The robot's body is open at the back like a letter C. This white panel lines the opening's back wall and roof and hides the frame. Datum: floor under the middle of the base; y rearward, z up.

The covers' edge runs up a line through y = -90, z = 400 that leans 6 degrees rearward, then turns into a roof that rises 9.5 degrees. Frame flanges stand 11 mm inside the opening from that line, with M4 screw points at x = ±119, z = 412 and 688. Two more points are in the roof at x = ±50, y = 146. The covers' edge turns into the roof with an 80 mm radius; the roof's edge line passes through y = 146, z = 808 and ends at the covers' rear face, y = 182. Below z = 363 the covers' edge curves rearward with a 125 mm radius, toward the top of a black band. A tray bracket, a channel 200 wide and 26 deep with its top at z = 472, comes through and is fitted first. A shelf's rim lies near z = 320.

It carries no load, but gets knocks and splashes, and must come off for service. 200 a year.

It is a large, smooth, visible skin without load, so I vacuum form it from 4 mm white ABS. About 0.22 m² of panel is drawn from 0.16 m² of flat sheet, 1.4 times the area, which leaves about the 3 mm wall drawn. One buck is affordable for 200 a year, and an injection mould of this size is not. The roof rises 9.5 degrees toward the rear, which gives it draft off the buck.

The visible face lies 14 mm inside the covers' edge line, so the sheet's back rests on the flanges at 11 mm. Its border turns forward with a 6 mm radius and ends 0.5 mm short of the covers: that hides the cut edge and stiffens the panel. At the roof's rear end the border stands at y = 181.5, just inside the covers' rear face. With this end 4.5 mm further back, at y = 186, it would stand 4 mm behind that face: its cut edge would show and water off the covers could run in behind the panel. Wall and roof meet in one wide curve, which keeps the sheet from thinning in a corner.

The router cuts the lower edge at z = 322, just above the shelf. It also cuts a channel-shaped slot, 1 mm clear outside the bracket, so the panel slides on from behind over the fitted bracket. Six 4.5 mm holes take the screws.

CAD program (FreeCAD, mm):

```python
"""Lining."""

import math

import FreeCAD as App
import Part
from FreeCAD import Vector

SIDES = (1, -1)  # left, right
WALL = 3  # formed ABS covers
SEAM = 0.5  # between covers
CLEAR = {3: 3.4, 4: 4.5, 5: 5.5, 8: 8.4, 10: 10.5}  # clearance holes by thread
LINING_ROWS = [(295, 177, -900, 200, 66, 9, 4), (565, 162, -900, 193, 66, 9, 4), (835, 156, -900, 180, 66, 9, 4)]  # the last row keeps the roof's rear end inside the covers' rear face
BACK_POINT, BACK_LEAN = (-90, 400), 6
ROOF_POINT, ROOF_SLOPE, ROOF_DEPTH = (-85, 807), 9.5, 38
WAIST_FRONT, WAIST_REAR = 229, (140, 222)  # the black band's upper edge
COVE_TOP, COVE_LOW = 80, 125
LINING_DEPTH, LINING_ROUND, LINING_LOW = 14, 6, 322
FRAME_X = 100
CLEAT_HEIGHTS = (402, 678)
CLEAT_X = 119
CLEAT_PITCH = 11
SADDLE_X = 50
SADDLE_LEG_Y, SOFFIT_SCREWS = 146, [(SADDLE_X, 0)]  # the screw points in the roof, one on each side
TRAY_Z = 472
BRACKET_ROOT = 26


def tan(degrees):
    return math.tan(math.radians(degrees))


def cos(degrees):
    return math.cos(math.radians(degrees))


def back_y(z):
    return BACK_POINT[0] + (z - BACK_POINT[1]) * tan(BACK_LEAN)


def roof_z(y):
    return ROOF_POINT[1] + (y - ROOF_POINT[0]) * tan(ROOF_SLOPE)


def soffit_z(y):
    """The underside of the lining's roof."""
    return roof_z(y) - ROOF_DEPTH - LINING_DEPTH / cos(ROOF_SLOPE)


def both(points):
    """Each point, and its twin on the other side."""
    return [(s * p[0], *p[1:]) for s in SIDES for p in points]


BACK = App.Placement(
    Vector(0, *BACK_POINT),
    App.Rotation(Vector(-1, 0, 0), Vector(0, tan(BACK_LEAN), 1), Vector(0, 1, -tan(BACK_LEAN)), "ZXY"),
)
SOFFIT = App.Placement(Vector(0, SADDLE_LEG_Y, soffit_z(SADDLE_LEG_Y)), App.Rotation(Vector(1, 0, 0), 180 + ROOF_SLOPE))
CLEAT_SPOTS = [(CLEAT_X, (z - BACK_POINT[1]) / cos(BACK_LEAN)) for z in CLEAT_HEIGHTS]
LINING_SCREWS = [(x, s + CLEAT_PITCH) for x, s in CLEAT_SPOTS]


def outline(corners, inset=0):
    """A face through corners (u, v) or (u, v, radius); inset draws the sides of a convex one inwards."""
    spots, ends, edges = [Vector(c[0], c[1], 0) for c in corners], [], []
    for k, (spot, corner) in enumerate(zip(spots, corners)):
        r = corner[2] - inset if len(corner) > 2 else 0
        a = (spots[k - 1] - spot).normalize()
        b = (spots[(k + 1) % len(spots)] - spot).normalize()
        half = a.getAngle(b) / 2
        middle = (a + b).normalize()
        p = spot + middle * (inset / math.sin(half))
        if r:
            ends.append((p + a * (r / math.tan(half)), p + middle * (r / math.sin(half) - r), p + b * (r / math.tan(half))))
        else:
            ends.append((p,))
    for here, after in zip(ends, ends[1:] + ends[:1]):
        if len(here) == 3:
            edges.append(Part.Arc(*here).toShape())
        if (after[0] - here[-1]).Length > 1e-6:
            edges.append(Part.makeLine(here[-1], after[0]))
    return Part.Face(Part.Wire(edges))


def symmetric(corners):
    return outline(corners + [(-c[0], *c[1:]) for c in reversed(corners)])


def plan(row, inset=0):
    """A square with bowed sides and round corners."""
    z, half, front, rear, r, side_bow, end_bow = row
    x, y0, y1 = half - r - side_bow, front + r + end_bow, rear - r - end_bow
    centres = [Vector(x, y0, z), Vector(x, y1, z), Vector(-x, y1, z), Vector(-x, y0, z)]
    r, sides, edges = r - inset, [], []
    for a, b, bow in zip(centres, centres[1:] + centres[:1], (side_bow, end_bow) * 2):
        out = (b - a).normalize().cross(Vector(0, 0, 1))
        middle = (a + b) * 0.5
        hub = middle - out * (((b - a).Length ** 2 / 4 - bow**2) / (2 * bow))
        sides.append((a + (a - hub).normalize() * r, middle + out * (bow + r), b + (b - hub).normalize() * r))
    for side, after, centre in zip(sides, sides[1:] + sides[:1], centres[1:] + centres[:1]):
        crown = centre + (side[2] + after[0] - centre * 2).normalize() * r
        edges += [Part.Arc(*side).toShape(), Part.Arc(side[2], crown, after[0]).toShape()]
    return Part.Wire(edges)


def across(face, x0=-250, x1=250):
    """A side view (y, z) drawn out across the robot."""
    face.Placement = App.Placement(Vector(x0, 0, 0), App.Rotation(Vector(1, 1, 1), 120))
    return face.extrude(Vector(x1 - x0, 0, 0))


def drilled(points, d, z, depth):
    """Holes down from z, as a list of cutters."""
    return [Part.makeCylinder(d / 2, depth, Vector(p[0], p[1], z - depth)) for p in points]


def cove(depth=0):
    """The open back of the C, seen from the side; depth moves its edge into the opening."""
    knee = (roof_z(back_y(0)) - ROOF_DEPTH) / (1 - tan(BACK_LEAN) * tan(ROOF_SLOPE))
    corners = [(400, roof_z(400) - ROOF_DEPTH), (back_y(knee), knee, COVE_TOP), (back_y(WAIST_FRONT), WAIST_FRONT, COVE_LOW), WAIST_REAR, (400, WAIST_REAR[1])]
    return outline(corners, depth)


def lining_body(inset=0):
    body = Part.makeLoft([plan(row, inset) for row in LINING_ROWS], True, False, False, 8)
    body = body.cut(across(cove(LINING_DEPTH - inset)))
    inner = [f for f in body.Faces if isinstance(f.Surface, (Part.Plane, Part.Cylinder)) and f.BoundBox.XLength > 200 and f.BoundBox.ZLength > 1]
    rim = [e for f in inner for e in f.Edges if not isinstance(e.Curve, Part.Line)]
    return body.makeFillet(LINING_ROUND - inset, rim)


def bracket_slot():
    """The lining's way for the tray bracket."""
    x, top, low, wide = FRAME_X + 1, TRAY_Z + 1, TRAY_Z - BRACKET_ROOT - 2, 6
    return symmetric([(x, top, 2.5), (x, low, 2.5), (x - wide, low, 2.5), (x - wide, top - wide, 3)])


part = lining_body().cut(lining_body(WALL))
part = part.common(across(cove(SEAM)))
part = part.cut(Part.makeBox(600, 800, LINING_LOW, Vector(-300, -300, 0)))

slot = bracket_slot()
slot.Placement = App.Placement(Vector(0, 0, 0), App.Rotation(Vector(1, 0, 0), 90))
part = part.cut(slot.extrude(Vector(0, -120, 0)))

holes = [hole.transformed(BACK.toMatrix()) for hole in drilled(both(LINING_SCREWS), CLEAR[4], 20, 15)]
holes += [hole.transformed(SOFFIT.toMatrix()) for hole in drilled(both(SOFFIT_SCREWS), CLEAR[4], 1, WALL + 2)]
part = part.cut(holes)

result = part
Part.show(result)
```
